Knee and ankle of a prosthetic leg each turn on a steel pin, 11.96 mm in diameter, held in two cheeks of printed ABS. Design the bearing for one cheek. There are four in a leg, so eight a year.

Zero is the cheek's inner face. The cheek has a 14 mm reamed seat and is 9 mm thick at its thinnest. The moving tongue's side lies 1.4 mm inward of zero and must not rub on the plastic; leave it a little side play. Beyond 11 mm from the axis, another part of the thigh link fills that gap.

Motion is slow, through 90 degrees at most, with occasional grease. The highest load is 2.95 kN on one bearing, with the leg standing still.

Slow swinging under high load suits a plain bush, and phosphor bronze takes both the pressure and scant grease. Outside and bore are turned in one chucking, so they run true to each other.

The bush reaches 8.5 mm into the 9 mm cheek. With its flange the bore is 9.5 mm long, so the pin presses with 2,950 / (12 x 9.5) = 26 MPa. The plastic outside sees about the same, which is why I use nearly all the cheek's depth.

The outside is 14.06 mm, a light press in the 14 mm seat, with a tapered end to start it straight. The bore is 12 mm and gives the pin 0.04 mm of play.

A flange, 20 mm across and 1 mm thick, takes side thrust. It leaves 0.4 mm beside the tongue, and stays inside the 11 mm radius.

CAD program (FreeCAD, mm):

```python
"""Joint bush."""

import FreeCAD as App
import Part
from FreeCAD import Vector

BUSH_BORE = 12
BUSH_SEAT = 14
BUSH_L = 8.5
FLANGE_D = 20
FLANGE_T = 1


def turn(points):
    """Revolves a half section, given as (radius, z), about z."""
    wire = Part.makePolygon([Vector(r, 0, z) for r, z in points + points[:1]])
    return Part.Face(wire).revolve(Vector(0, 0, 0), Vector(0, 0, 1), 360)


BUSH_SECTION = [(BUSH_BORE / 2, -FLANGE_T), (FLANGE_D / 2, -FLANGE_T), (FLANGE_D / 2, 0), (BUSH_SEAT / 2 + 0.03, 0), (BUSH_SEAT / 2 + 0.03, BUSH_L - 0.8),
                (BUSH_SEAT / 2 - 0.27, BUSH_L), (BUSH_BORE / 2, BUSH_L)]

result = turn(BUSH_SECTION)
Part.show(result)
```
